Design the lens that focuses a pickup's laser on the disc. It receives a parallel beam 3.6 mm across and must reach aperture 0.60 at 650 nm through 0.6 mm of disc, and 0.45 at 780 nm through 1.2 mm, with at most 0.07 waves rms of error. It sits on a flat seat, 4.8 × 5.2 mm, round a bore of 3.75 mm that is 2.3 mm deep; fixed stops stand 6 mm apart on either side. The disc is 2.2 mm above the seat at rest, and the lens rises up to 0.8 mm toward it. It rides on thin wires with about 0.4 g in all, so its own mass counts. 1,000,000 a year, in air up to 60 °C.

Aperture 0.60 from a beam of 1.8 mm radius means a focal length of 3 mm. A single aspheric lens in acrylic does this at about 0.03 g, and moulding between diamond-turned inserts repeats the surfaces a million times a year.

The strongly curved face points down into the bore, and the lens rests on a flat ledge round it. The total thickness on the axis is 2.2 mm. The rim is 5 mm across and stands 0.15 mm above the crown, so it would meet a disc first. At full rise it is still 0.5 mm away.

One smooth surface can't suit both disc thicknesses. The lower face therefore has six steps of 1.3 to 1.5 µm. Each is about one wave of red light, 0.65/0.488 = 1.33 µm, and leaves red unchanged, but it shifts infrared by a fraction of a wave. The steps end at 1.36 mm radius, which is aperture 0.45.

The gate sits on the rim, outside the light. Acrylic takes up moisture, so the focus must be tested in damp heat.

The part in FreeCAD (millimetres):

```python
"""Objective lens."""

import math
import FreeCAD as App
import Part
from FreeCAD import Vector

APERTURE_D = 3.6
LENS_D, LENS_RIM, LENS_CROWN, LENS_T, CROWN_ZONE = 5, 0.9, 0.75, 2.2, 1.5
BELLY_CURVE, CROWN_CURVE = (1.82, -0.9, 0.0093, 0.00025), (-4.4, -37)  # focal length 3, aperture 0.6, 1.4 from a DVD
BELLY_ZONES = [(0.3, 0), (0.54, 1.4), (0.76, 2.7), (1.18, 4.2), (1.29, 2.9), (1.36, 1.4), (APERTURE_D / 2, 0)]


def asphere(vertex, zone, radius, conic, fourth=0, sixth=0, start=0):
    """Points of a lens surface, from its vertex or the radius `start` out to the edge of its optical zone."""
    return [Vector(r, 0, vertex + r**2 / radius / (1 + math.sqrt(1 - (1 + conic) * (r / radius) ** 2)) + fourth * r**4 + sixth * r**6)
            for r in (start + (zone - start) * k / 24 for k in range(25))]


def spline(points):
    """Edge of a smooth curve through the points."""
    curve = Part.BSplineCurve()
    curve.interpolate(points)
    return curve.toShape()


edge, crown = LENS_D / 2, asphere(LENS_CROWN, CROWN_ZONE, *CROWN_CURVE)
starts = [0, *(radius for radius, _ in BELLY_ZONES)]
zones = [asphere(LENS_CROWN - LENS_T + depth / 1000, radius, *BELLY_CURVE, start=start) for start, (radius, depth) in zip(starts, BELLY_ZONES)]

profile = [spline(zones[0])]
for previous, zone in zip(zones, zones[1:]):
    profile += [Part.makeLine(previous[-1], zone[0]), spline(zone)]

rim = Part.makePolygon([
    zones[-1][-1], Vector(APERTURE_D / 2, 0, 0), Vector(edge, 0, 0), Vector(edge, 0, LENS_RIM - 0.1), Vector(edge - 0.1, 0, LENS_RIM),
    Vector(2.1, 0, LENS_RIM), Vector(2, 0, 0.7), Vector(1.75, 0, 0.7), Vector(1.65, 0, crown[-1].z), crown[-1],
])
profile += rim.Edges
profile += [spline(crown[::-1]), Part.makeLine(crown[0], zones[0][0])]

lens = Part.Face(Part.Wire(profile)).revolve(Vector(0, 0, 0), Vector(0, 0, 1), 360)

result = lens
Part.show(result)
```
